- Holds the left end of a cooling coil to the rear wall of an air duct, and stops rising air from slipping past beside the fins.
- Datum: the rear wall's face, the left end of the fin block, and the coil's mid-height.
- The aluminium fin block is 192 mm high and lies 4 to 76 mm in front of the wall.
- Six copper tubes of 7.94 mm pass through, 40 mm in front of the wall, at heights of ±16, ±48 and ±80 mm. Their U-bends stand outside the bracket, up to 24 mm from the fin block.
- The duct's side wall is 67 mm from the fin block. Its 1 mm flange lies on the rear wall from 49 mm outward.
- The duct's front panel is 79 mm from the rear wall.
- Load: half of a 1.4 kg coil, 7 N.
- Frost and melt water. The coil is fitted from the front.
- 3,000 a year.

One folded sheet can be end plate, wall fixing and air baffle together. It is laser-cut from 1 mm aluminium 3003, left bright: that stands melt water uncoated, and is the same metal as the fins it touches.

The plate lies against the fin block. Its six holes are 8.14 mm, 0.1 mm clear all round the tubes, so the hairpins slide through and are still located.

A 22 mm flange turns outward on the rear wall and ends well before the duct's own flange. The U-bends stand in front of it, so its two screws sit at ±104 mm, 24 mm above and below the outermost tubes' centres, where a driver reaches them. The 7 N acts 40 mm out, which pulls on the upper screw with only 7 × 40 / 208 = 1.3 N.

The top flange reaches 65 mm outward and leaves 2 mm to the duct's side. Without it, a gap 67 mm wide would let air bypass the fins. It stops 3 mm short of the rear wall, to clear the flange there.

The model, in CadQuery:

```python
"""Left coil bracket, placed as in the whole cabinet, whose front is toward -y.

The rear wall's face is y = 512, the fin block's left end x = -177.1, the coil's mid-height z = 436.
The bracket is drawn at the right end, then mirrored to the left.
"""

import cadquery as cq

HANDS = (-1, 1)
PLATE = 1
REAR_Y = 512
CLEAR = 4
WEB_X = 245
TUBE_D = 7.94
TUBE_PITCH = 32
FIN = 0.2
COIL_Y = 472
COIL_Z = 436
COIL_X = 177
COIL_FIN = (72, 192)
COIL_PASSES = 6
COIL_SCREWS = [(COIL_X + 13, COIL_Z + t * 104) for t in HANDS]


def folded(plane, corners, t, depth):
    """Bent sheet: a flange along local x and a web down local y, with an inside radius of t."""
    (end, top), (side, _), (_, bottom) = corners
    return (
        plane.moveTo(end, top)
        .lineTo(side + 2 * t, top)
        .tangentArcPoint((side, top - 2 * t), relative=False)
        .lineTo(side, bottom)
        .lineTo(side + t, bottom)
        .lineTo(side + t, top - 2 * t)
        .tangentArcPoint((side + 2 * t, top - t), relative=False)
        .lineTo(end, top - t)
        .close()
        .extrude(depth)
    )


def tube_levels(passes):
    return [(k - (passes - 1) / 2) * TUBE_PITCH for k in range(passes)]


x, front, low, high = COIL_X + FIN / 2, COIL_Y - COIL_FIN[0] / 2, COIL_Z - 114, COIL_Z + 117

rear_fold = folded(
    cq.Workplane("XY", origin=(0, 0, low)),
    [(x + 22, REAR_Y), (x, REAR_Y), (x, front)],
    PLATE,
    high - 3 - low,
)
top_fold = folded(
    cq.Workplane("XZ", origin=(0, REAR_Y - 3, 0)),
    [(WEB_X - 3, high), (x, high), (x, low)],
    PLATE,
    REAR_Y - 3 - front,
)
tube_holes = (
    cq.Workplane("YZ", origin=(x - 5, 0, 0))
    .pushPoints([(COIL_Y, COIL_Z + z) for z in tube_levels(COIL_PASSES)])
    .circle((TUBE_D + 0.2) / 2)
    .extrude(10)
)
screw_holes = (
    cq.Workplane("XZ", origin=(0, REAR_Y - PLATE + 5, 0))
    .pushPoints(COIL_SCREWS)
    .circle(CLEAR / 2)
    .extrude(10)
)

bracket = rear_fold.union(top_fold).cut(tube_holes).cut(screw_holes)

result = bracket.mirror("YZ")
```
